- Carries the thrust bearing and the motor of a ball-screw slide and keeps them in line.
- Datum: inner face of the bearing block, on the screw's centreline, at the mounting plane. The screw lies 61 above it.
- Bearing block: 45 long, 156 wide; M10 screws at x = 11.5 and 33.5, y = ±62; 10 mm dowels at x = 22.5, y = ±42.
- Motor bracket: from x = 172 to 195; M10 screws at x = 183.5, y = ±106; dowels at y = ±128.
- Motor: 130 square about the screw's line, from x = 195 outward; it reaches 4 below the mounting plane.
- The bed's two beams have their inner faces at y = ±260 and reach 34 below the mounting plane.
- Screw thrust 2.7 kN steady, 8 kN peak, either way.
- Yearly need: 60.

Bearing and motor share a shaft line, so both stand on one plate and one machined face. The plate is laser-cut from S235, 210 × 520 mm, and fills the gap between the beams, to which it is welded.

Welding pulls it out of flat. It is therefore faced afterwards on the gantry, at a height taken from the rail seats, and only then reamed and tapped. That leaves 22 mm, inside the 34 mm of the beams.

Peak thrust acts 72 mm above the plate's middle and twists it with 8 kN × 72 mm = 576 N m, half to each beam, or about 9 MPa. The thickness gives the M10 threads more than two diameters. All holes go right through, so chips fall out.

A plain end would leave the motor no gap: both meet at x = 195, where the motor hangs 4 mm below the mounting plane. A plate that is cut 1 mm long or welded 1 mm off would then stop the motor and keep its bracket from the dowel holes. The end's top edge therefore has a step, milled back to x = 192, 6 mm deep and, at the plate's end, from y = -68 to 68, with corners of the cutter's 8 mm radius, in the same clamping as the face; it stays clear of the bracket's screws and dowels. It leaves 3 mm before the motor's face and 2 mm under its lower edge, even where the plate is long or off its place.

The part in CadQuery (millimetres):

```python
"""Drive deck."""

import cadquery as cq

EDGE_BREAK = 0.3  # on cut edges that a hand or a cable meets; it is left undrawn on holes, castings and tumbled pieces
LARGE_DOWEL_D = 10
DOWEL_PRESS = 0.01
BEAM = 100
BEAM_Y = 310
BED_IN = BEAM_Y - BEAM / 2
DECK_T = 22
BLOCK_T = 45
BLOCK_BOLT_X = 11
BLOCK_BOLT_Y = 62
BLOCK_DOWEL_Y = 42
FIXED_SHORT = 465
MOTOR_SHORT = 270
BRACKET_T = 23
BRACKET_BOLT_Y = 106
BRACKET_DOWEL_Y = 128
MOTOR_STEP, MOTOR_STEP_R = (3, 140, 6), 8  # length, width, depth of the step that clears the motor's lower edge, its full width being reached just beyond the plate; radius of its cutter

DRIVE_SPAN = FIXED_SHORT - MOTOR_SHORT
BLOCK_X = BLOCK_T / 2
BRACKET_X = DRIVE_SPAN - BRACKET_T / 2

BLOCK_HOLES = [(BLOCK_X + x, y) for x in (-BLOCK_BOLT_X, BLOCK_BOLT_X) for y in (-BLOCK_BOLT_Y, BLOCK_BOLT_Y)]
BLOCK_DOWELS = [(BLOCK_X, -BLOCK_DOWEL_Y), (BLOCK_X, BLOCK_DOWEL_Y)]
BRACKET_HOLES = [(BRACKET_X, -BRACKET_BOLT_Y), (BRACKET_X, BRACKET_BOLT_Y)]
BRACKET_DOWELS = [(BRACKET_X, -BRACKET_DOWEL_Y), (BRACKET_X, BRACKET_DOWEL_Y)]

# Breaks the cut edges on both sides of the blank; the shop does it with a flap disc, below before welding and on top after facing
deck = (
    cq.Workplane("XY")
    .box(DRIVE_SPAN + 15, 2 * BED_IN, DECK_T, centered=False)
    .translate((-15, -BED_IN, -DECK_T))
    .edges("#Z")
    .chamfer(EDGE_BREAK)
)

# Milled with the top face, and open toward the motor; the break of its edges is left undrawn
length, width, depth = MOTOR_STEP
motor_step = (
    cq.Workplane("XY")
    .box(length + 2 * MOTOR_STEP_R, width, depth, centered=False)
    .translate((DRIVE_SPAN - length, -width / 2, -depth))
    .edges("|Z")
    .fillet(MOTOR_STEP_R)
)
deck = deck.cut(motor_step)

# Tapped M10, through
bolt_holes = cq.Workplane("XY").pushPoints(BLOCK_HOLES + BRACKET_HOLES).circle(10 / 2).extrude(-DECK_T)

# Holes that dowels are pressed into
dowel_holes = (
    cq.Workplane("XY")
    .pushPoints(BLOCK_DOWELS + BRACKET_DOWELS)
    .circle((LARGE_DOWEL_D - DOWEL_PRESS) / 2)
    .extrude(-DECK_T)
)

result = deck.cut(bolt_holes).cut(dowel_holes)
```
